- Live axle of a robotic unicycle: two cranks turn it, and it turns the wheel.
- Positions are distances from the wheel's mid-plane, the same on both sides.
- Wheel hub: bore 20 mm, faces at 22. Against each face a keyed aluminium flange, bore 18, is pressed on, from 22 to 40; keys 6 × 6 × 14. The flanges must clamp the hub without play.
- Frame plates: 52 to 57. The axle leaves them sideways through 18 mm slots.
- Ball bearings 15 × 32 × 9: from 57 to 66, slid on by hand. Then a spacer to 70.
- Cranks: bore 14, from 70 to 86, half a turn apart; keys 5 × 5 × 12. An M4 screw and cap on each end clamps crank, spacer and bearing.
- Loads: up to 10 N·m from each crank, reversing; a 150 N knock across a pedal drive, at 259.
- Indoors; two a year.

The diameters fall outward from the middle, so each piece goes on from its own end: 19.97 in the hub, 18.04 under the flanges, 17.8 through the frame's slots, 14.99 in the bearings and 13.97 in the cranks. The step at 57 mm is the shoulder for the bearing's inner ring.

The middle land is 43.7 mm long, 0.3 less than the hub, so the flanges come home on the hub and not on the axle. A short taper leads each one onto its press seat. The axle stops at 85.5 mm, 0.5 short of the cap's seat, so the cap presses on the crank.

The knock bends the axle most at the inner end of a crank keyway: 150 × 187 / 204 = 138 MPa. C45 yields above 300 MPa, and its keyway sides stand up to the reversing torque.

It is turned from bar, each half against the tailstock. Four keyways are then milled, the crank pair on opposite sides, and both ends are tapped M4.

The model, in FreeCAD:

```python
"""Axle. The crank keyways lie half a turn apart."""

import FreeCAD as App
import Part
from FreeCAD import Vector

PITCH = {3: 0.5, 4: 0.7, 5: 0.8, 6: 1.0, 8: 1.25}
CORE = {3: 2.5, 4: 3.3, 5: 4.2, 6: 5.0, 8: 6.8}
RUN_OUT = 3  # pitches of drilled hole under a blind thread
SLIP = 0.03  # comes off each shaft and pilot that slides into an H7 bore
G6 = -0.01
U6 = 0.04  # on a seat onto which an aluminium hub is pressed
LEAD_IN = 0.4
INNER_X = 52
FRAME_T = 5
OUTER_X = INNER_X + FRAME_T
HUB_W = 44
HUB_BORE = 20
FLANGE_L = 18
FLANGE_BORE = 18
HUB_LAND = HUB_W - 0.3  # on the axle, short of the hub, so that the flanges are pressed home on the hub
AXLE_BEARING = (15, 32, 9)  # 6002
CRANK_X = 70
CRANK_T = 18
CRANK_BORE = 14
CRANK_FACE = CRANK_X + CRANK_T
CAP_RECESS = (20, 2)
AXLE_THREAD = 10
AXLE_END = CRANK_FACE - CAP_RECESS[1] - 0.5
AXLE_KEY = (5, 12)
AXLE_KEY_DEPTH = 3
WHEEL_KEY = (6, 14)
WHEEL_KEY_DEPTH = 3.5
FLANGE_KEY_X, CRANK_KEY_X = HUB_W / 2 + FLANGE_L / 2, (CRANK_X + AXLE_END) / 2


def half_section(points):
    """The (radius, z) outline of a round piece, ready to revolve."""
    corners = [Vector(r, 0, z) for r, z in points]
    return Part.Face(Part.makePolygon(corners + corners[:1]))


def bore(shape, d, depth, origin, down):
    return shape.cut(Part.makeCylinder(d / 2, depth, origin, down))


def lead_in(shape, d, origin, down):
    return shape.cut(Part.makeCone(d / 2 + LEAD_IN, d / 2 - LEAD_IN, 2 * LEAD_IN, origin, down))


def blind_thread(shape, m, depth, origin, down):
    shape = bore(shape, m, depth, origin, down)
    return bore(shape, CORE[m], depth + RUN_OUT * PITCH[m], origin, down)


def steps(rows, c=LEAD_IN):
    """The outside of a stepped shaft from (diameter, z from, z to) rows; each convex corner is chamfered."""
    points = []
    for k, (d, z0, z1) in enumerate(rows):
        before, after = rows[k - 1][0] if k else 0, rows[k + 1][0] if k + 1 < len(rows) else 0
        c0, c1 = min(c, (d - before) / 4), min(c, (d - after) / 4)
        points += [(d / 2 - c0, z0), (d / 2, z0 + c0)] if d > before else [(d / 2, z0)]
        points += [(d / 2, z1 - c1), (d / 2 - c1, z1)] if d > after else [(d / 2, z1)]
    return points


def shaft_section(outside):
    return half_section([(0, outside[0][1]), *outside, (0, outside[-1][1])])


def slot(x, z, length, width):
    """A round-ended slot along z, in the plane at x."""
    r = width / 2
    h = length / 2 - r
    a, b = Vector(x, -r, z - h), Vector(x, -r, z + h)
    c, d = Vector(x, r, z + h), Vector(x, r, z - h)
    outline = [
        Part.LineSegment(a, b),
        Part.Arc(b, Vector(x, 0, z + length / 2), c),
        Part.LineSegment(c, d),
        Part.Arc(d, Vector(x, 0, z - length / 2), a),
    ]
    return Part.Face(Part.Wire([e.toShape() for e in outline]))


FLANGE_END, FLANGE_TAPER = HUB_W / 2 + FLANGE_L, 2  # a taper leads each flange onto its seat
AXLE_HALF = [(FLANGE_BORE + U6, HUB_LAND / 2, FLANGE_END), (FLANGE_BORE - 0.2, FLANGE_END + FLANGE_TAPER, OUTER_X), (AXLE_BEARING[0] + G6, OUTER_X, CRANK_X - 1), (CRANK_BORE - SLIP, CRANK_X - 1, AXLE_END)]
AXLE_OUTSIDE = steps([*[(d, -b, -a) for d, a, b in AXLE_HALF[::-1]], (HUB_BORE - SLIP, -HUB_LAND / 2, HUB_LAND / 2), *AXLE_HALF])
AXLE_KEYWAYS = [  # place, side, radius of the floor, depth and key
    (-CRANK_KEY_X, 1, CRANK_BORE / 2 - AXLE_KEY_DEPTH, AXLE_KEY_DEPTH, AXLE_KEY),
    *[(s * FLANGE_KEY_X, 1, FLANGE_BORE / 2 - WHEEL_KEY_DEPTH, WHEEL_KEY_DEPTH, WHEEL_KEY) for s in (-1, 1)],
    (CRANK_KEY_X, -1, CRANK_BORE / 2 - AXLE_KEY_DEPTH, AXLE_KEY_DEPTH, AXLE_KEY),
]

axle = shaft_section(AXLE_OUTSIDE).revolve(Vector(0, 0, 0), Vector(0, 0, 1), 360)
for z, side, floor, depth, (width, length) in AXLE_KEYWAYS:
    axle = axle.cut(slot(side * floor, z, length, width).extrude(Vector(side * (depth + U6), 0, 0)))
for s in (-1, 1):
    origin, down = Vector(0, 0, s * AXLE_END), Vector(0, 0, -s)
    axle = blind_thread(axle, 4, AXLE_THREAD, origin, down)
    axle = lead_in(axle, 4, origin, down)

result = axle
Part.show(result)
```
